At each end of a motor's laminated stator, a cast bracket must be centred on the stator's bore. This part makes that joint.

- Stack: 0.5 mm steel sheets, octagonal, 173 mm across flats, 104 mm bore; it can be welded along its outer corners
- Bracket: spigot of 159.97 mm, 2.7 mm high, which must not touch the sheets
- Four M6 tie bolts pass through on a 172 mm circle, from 22.5°
- One 6 mm spring pin at 67.5° on the same circle sets the angle and carries earth current; it stands 6 mm out of the bracket, and its end enters one of the sheets' two 6.3 mm stacking holes
- Winding insulation, 154.6 mm outside, passes through the middle
- Joint load: 45 N m of torque and up to 1,050 N sideways
- The same part serves both ends
- 40,000 a year

The spigot needs an accurate bore, which a pile of thin sheets with varying edges can't give. A 3 mm plate of DC01 can: it stamps cleanly and welds to the stack.

Its outline and tie-bolt holes match the sheets. The 160 H7 register goes right through, so the 2.7 mm spigot stops 0.3 mm short of the stack, and the 154.6 mm insulation clears it. A 0.5 mm lead-in guides the spigot.

Stamping alone would leave the register only as true as the stacking. The blank therefore has stock on its face and in its bore. Both are machined after welding, with the stack held on a mandrel in its own bore.

The plate is 6.5 mm wide at the flats. At the tie bolts, 2.7 mm remains between the 6.6 mm hole and the register. The pin has a close 6 mm hole, for location and contact.

CAD program (build123d, mm):

```python
"""Stator end plate. Its face, its register and the pin's hole are cut on the welded stack, true to the bore."""

import math
from build123d import *

BODY = 173  # across flats, like the sheets
BODY_CORNER_R = 2
LEAD_IN = 0.5  # on bores and spigots
REGISTER_D = 160
CORNER_PCD = 172
TIE_ANGLE = 22.5
COVER_ANGLE = 67.5
TIE_HOLE = 6.6
PIN_D = 6
END_PLATE_T = 3


def polar(radius, degrees):
    return radius * math.cos(math.radians(degrees)), radius * math.sin(math.radians(degrees))


def circle_of(pcd, count, start=0):
    """The points of a hole circle."""
    return [polar(pcd / 2, start + 360 * k / count) for k in range(count)]


def octagon(flats, radius=BODY_CORNER_R):
    with BuildSketch() as outline:
        RegularPolygon(flats / 2, 8, major_radius=False, rotation=22.5)
        fillet(outline.vertices(), radius)
    return outline.sketch


TIE_POINTS = circle_of(CORNER_PCD, 4, TIE_ANGLE)
STACKING_POINTS = circle_of(CORNER_PCD, 2, COVER_ANGLE)
PIN_AT = STACKING_POINTS[0]


def stack_outline():
    with BuildSketch() as outline:
        add(octagon(BODY))
        with Locations(*TIE_POINTS):
            Circle(TIE_HOLE / 2, mode=Mode.SUBTRACT)
    return outline.sketch


with BuildPart() as plate:
    extrude(stack_outline(), amount=END_PLATE_T)
    with Locations((0, 0, END_PLATE_T)):
        CounterSinkHole(REGISTER_D / 2, REGISTER_D / 2 + LEAD_IN, counter_sink_angle=90)
    with Locations((*PIN_AT, END_PLATE_T)):
        Hole(PIN_D / 2)

result = plate.part
```
